Three cranks move the contacts of a vacuum circuit breaker. Each has a front and a rear cheek on one shaft, 14 mm apart; this is the rear one. One shape must serve all three cranks, though only two have a roller.

Places are (right, up) from the shaft's centre, seen from the front with the breaker closed:
- shaft, 22 mm: (0, 0)
- adjusting pin, 18 mm: (-27.5, 7.5). Its middle part, 14 mm thick and 1.5 mm off centre, must pass through from behind.
- drive bar's pin, 10 mm: (-11.3, -43.6)
- roller's pin, 10 mm: (54.5, 7.7)

Requirements:
- The pins must stand square through both cheeks.
- As the latch catches the roller, an estimated 13 kN presses it down, half of it on each cheek.
- A fixed plate stands 23 mm behind the cheek's front face.
- 10,000 operations; 1,800 cheeks a year.

Three arms run from a 36 mm hub to the three pins, in one flat piece laser-cut from 6 mm plate and welded to the shaft.

The latch's blow decides the steel. Half of 13 kN acts 54.5 mm out, and the roller's arm is about 33.5 mm high where it leaves the shaft. That gives 6,500 x 43.5 / 1,120 = 252 MPa. S235 would yield; S355 holds.

The adjusting pin's hole is 18 mm because the eccentric part sweeps 14 + 2 x 1.5 = 17 mm as it goes through. A boss of 28 mm leaves 5 mm of wall round it. The two 10 mm holes have bosses of 22 mm, with 6 mm of wall.

Welding pulls the cheeks slightly out of place, so the pin holes are reamed through both cheeks afterwards, in line. On the third crank the roller's hole stays empty, which saves a second shape.

The part in build123d (millimetres):

```python
"""Rear cheek."""

from math import asin, atan2, cos, degrees, radians, sin
from build123d import *

def polar(radius, angle):
    return Vector(radius * cos(radians(angle)), radius * sin(radians(angle)))


def heading(way):
    return degrees(atan2(way.Y, way.X))


ROD_ARM = 30
BAR_ARM = 45
ROLLER_ARM = 55
ROLLER_ANGLE = 8
SWING = 29
ROD_PIN, BAR_PIN, ROLLER_PIN = polar(ROD_ARM, 180 - SWING / 2), polar(BAR_ARM, 270 - SWING / 2), polar(ROLLER_ARM, ROLLER_ANGLE)
PIN_D = 10
PLATE_T = 6
ECCENTRIC = 1.5
ADJUSTER_D = 18
ADJUSTER_PIN = ROD_PIN + Vector(ECCENTRIC, 0)
CRANK_SHAFT_D = 22


def arm(a, ra, b, rb):
    """Two circles and the tangents between them."""
    a, b = Vector(*a), Vector(*b)
    way = heading(b - a)
    side = 90 - degrees(asin((ra - rb) / (b - a).length))
    rim = [a + polar(ra, way + side), a + polar(ra, way + 180), a + polar(ra, way - side), b + polar(rb, way - side), b + polar(rb, way), b + polar(rb, way + side)]
    return Face(Wire([Edge.make_three_point_arc(*rim[:3]), Edge.make_line(*rim[2:4]), Edge.make_three_point_arc(*rim[3:]), Edge.make_line(rim[5], rim[0])]))


def drill(d, *places):
    """Through holes along z."""
    with Locations(*[Vector(*p) for p in places]):
        Hole(d / 2)


journal = ADJUSTER_D

with BuildPart() as plate:
    with BuildSketch():
        for pin, boss in ((ADJUSTER_PIN, 14), (BAR_PIN, 11), (ROLLER_PIN, 11)):
            add(arm((0, 0), 18, pin, boss))
    extrude(amount=PLATE_T)
    drill(CRANK_SHAFT_D + 0.1, (0, 0))
    drill(PIN_D, BAR_PIN, ROLLER_PIN)
    drill(journal, ADJUSTER_PIN)

result = plate.part
```
